- Holds two small solenoid valves down in their cradles inside a hand-held case, also when the case falls 0.8 m.
- Datum: the top of a 4.8 mm post midway between the valves, z up. The post takes one 2.2 × 6.5 thread-forming screw, whose head is 4.2 mm across.
- Valves: 15 g each, 15 mm wide, with their centre lines at x ±11.5 and flat tops at z 10.6. Their steel yokes run 18 mm along y, centred on the post.
- A foam pad, 12 × 8 mm and 2 mm thick, goes on top of each valve to take up tolerances. It works best squeezed by about a third.
- 20,000 a year.

One screw has to press on two valves evenly, and it sits 10.6 mm below their tops. A bar across both, on a central leg, solves that. The leg is 12 mm long and stands on the post, so the post sets the bar's height however hard the screw is driven. The pads are left with 1.36 mm, a squeeze of 32 %.

The valves are 8 mm apart. The leg is 6.8 mm across at its foot and about 7 mm at the bar, so it passes between them. It is hollow: the screw's head goes down a 4.7 mm well to a 2 mm floor, which leaves 4.5 mm of the short screw in the post.

The bar is 42 mm long, 8 mm wide and 2.4 mm thick. With a single screw it could swing round, so a hook at each end reaches down 4 mm and stands 0.3 mm off the valve's side.

It is moulded in ABS, parted under the bar, and needs no slide.

The model, in CadQuery:

```python
"""Valve clamp. Here z = 0 is the underside of the bar, 12 mm above the top of the post."""

import cadquery as cq

DRAFT, PLAY = 0.6, 0.15  # PLAY: a side, between mouldings that run or slip
INNER_OUTSIDE, INNER_NIPPLE = 5, 5  # 3 x 5 tube
INNER_BEND = 3 * INNER_OUTSIDE  # radius of every bend in the controller
BOARD_HOLE = 2.4
VALVE_W = 15
CLAMP, CLAMP_LEG, CLAMP_WELL, CLAMP_HOOK = (8, 2.4), 12, (6.8, 4.7), (1.6, 4)
CLAMP_FLOOR = 2
TEE_ARM = 3  # from its middle to the root of each nipple


def boss(at, root, tip, diameter):
    """A drafted post between two heights."""
    return (
        cq.Workplane("XY")
        .workplane(offset=tip)
        .moveTo(*at)
        .circle(diameter / 2)
        .extrude(root - tip, taper=-DRAFT)
    )


VALVE_PITCH = TEE_ARM + INNER_NIPPLE + INNER_BEND

# A bar over both valves, on a hollow leg that takes its screw; the hooks at its ends keep it square
(width, thick), hook = CLAMP, (VALVE_PITCH + VALVE_W + CLAMP_HOOK[0]) / 2 + 2 * PLAY
leg, well = boss((0, 0), 0, -CLAMP_LEG, CLAMP_WELL[0]), boss((0, 0), thick, CLAMP_FLOOR - CLAMP_LEG, CLAMP_WELL[1])
hooks = (
    cq.Workplane("XY")
    .pushPoints([(-hook, 0), (hook, 0)])
    .rect(CLAMP_HOOK[0], width - 1.4)
    .extrude(-CLAMP_HOOK[1], taper=1)
)
piece = (
    cq.Workplane("XY")
    .box(2 * hook + CLAMP_HOOK[0] + 0.2, width, thick, centered=(True, True, False))
    .edges("|Z")
    .fillet(0.6)
    .union(hooks)
    .union(leg)
    .cut(well)
    .faces("<Z")
    .workplane(origin=(0, 0, 0))
    .hole(BOARD_HOLE)
)

result = piece
```
